A 16 kg battery, 210 wide, 420 long and 125 mm high, slides into a robot from the rear. Please design what it slides on and stops against; 200 a year.

Take the battery's centre as datum, y rearward. Below is a steel chassis plate with two 150 × 160 mm windows centred at y ±100, and M5 threads at (±124, −80), (±124, 30) and (±40, 234). The first four also hold two hold-down straps, whose 30 mm wide feet must stand level with the battery's underside. The last two hold a rear retainer with a 120 mm wide foot.

In a knock the battery pushes forward with 2 g, 314 N. Cables cross 8 mm ahead of its front face, and electrical units begin 139 mm to the right of its centre beside the straps, 107 mm elsewhere.

The tray stops and levels, and the straps' uprights guide the battery at its sides; the battery's weight goes straight down to the chassis on either side of its windows. Thin sheet is therefore enough: aluminium 5052-H32, 2 mm, laser-cut with one fold.

The base is as wide as the battery, 210 mm, and runs on behind it to carry the retainer's foot. Four ears reach 136 mm from the midline under the strap feet. Straps and battery then stand on the same sheet, and the strap screws hold the tray down as well. All six holes are 5.5 mm.

At the front the sheet turns up into a 28 mm lip, its inner face on the battery's front. If the whole 314 N acted 26 mm up, the 210 × 2 mm root would see 314 × 26/140 = 58 MPa, well under yield. The lip is only 2 mm thick, so the cables ahead stay clear. Sides and rear have no walls, and the battery slides straight in.

CAD program (CadQuery, mm):

```python
"""Battery tray. Open to the rear, where the battery slides in under its straps. x and y start at the battery's centre, z at the tray's underside."""

import cadquery as cq

BATTERY_W = 210
BATTERY_L = 420
TRAY_T, TRAY_LIP, STRAP_T, STRAP_W, STRAP_FOOT, STRAP_YS = 2, 28, 3, 30, 26, (-80, 30)
STRAP_HOLE_X = BATTERY_W / 2 + 19
STRAP_PLAY = 2
KEEPER_FOOT = 32
KEEPER_BOLTS = [(-40, 20), (40, 20)]
FOAM_FITTED = 4
CLEAR = {3: 3.4, 4: 4.5, 5: 5.5, 6: 6.6, 8: 9}


def shifted(points, at):
    return [(x + at[0], y + at[1]) for x, y in points]


STRAP_HOLES = [(way * STRAP_HOLE_X, y) for y in STRAP_YS for way in (-1, 1)]
KEEPER_Y = BATTERY_L / 2 + FOAM_FITTED
TRAY_HOLES = STRAP_HOLES + shifted(KEEPER_BOLTS, (0, KEEPER_Y))

t, front = TRAY_T, TRAY_T - BATTERY_L / 2
rear = KEEPER_Y + KEEPER_FOOT

# The sheet and its front lip, from the side
sheet = (
    cq.Workplane("YZ")
    .moveTo(rear, 0)
    .lineTo(front, 0)
    .tangentArcPoint((front - 2 * t, 2 * t), relative=False)
    .lineTo(front - 2 * t, TRAY_LIP)
    .lineTo(front - t, TRAY_LIP)
    .lineTo(front - t, 2 * t)
    .tangentArcPoint((front, t), relative=False)
    .lineTo(rear, t)
    .close()
    .extrude(BATTERY_W / 2, both=True)
)

# Ears for the strap feet
ears = (
    cq.Workplane("XY")
    .pushPoints([(0, y) for y in STRAP_YS])
    .box(BATTERY_W + 2 * (STRAP_FOOT + STRAP_T + STRAP_PLAY), STRAP_W, t, centered=(True, True, False))
    .edges("|Z")
    .fillet(3)
)

holes = cq.Workplane("XY").pushPoints(TRAY_HOLES).circle(CLEAR[5] / 2).extrude(t)

result = sheet.union(ears).cut(holes)
```
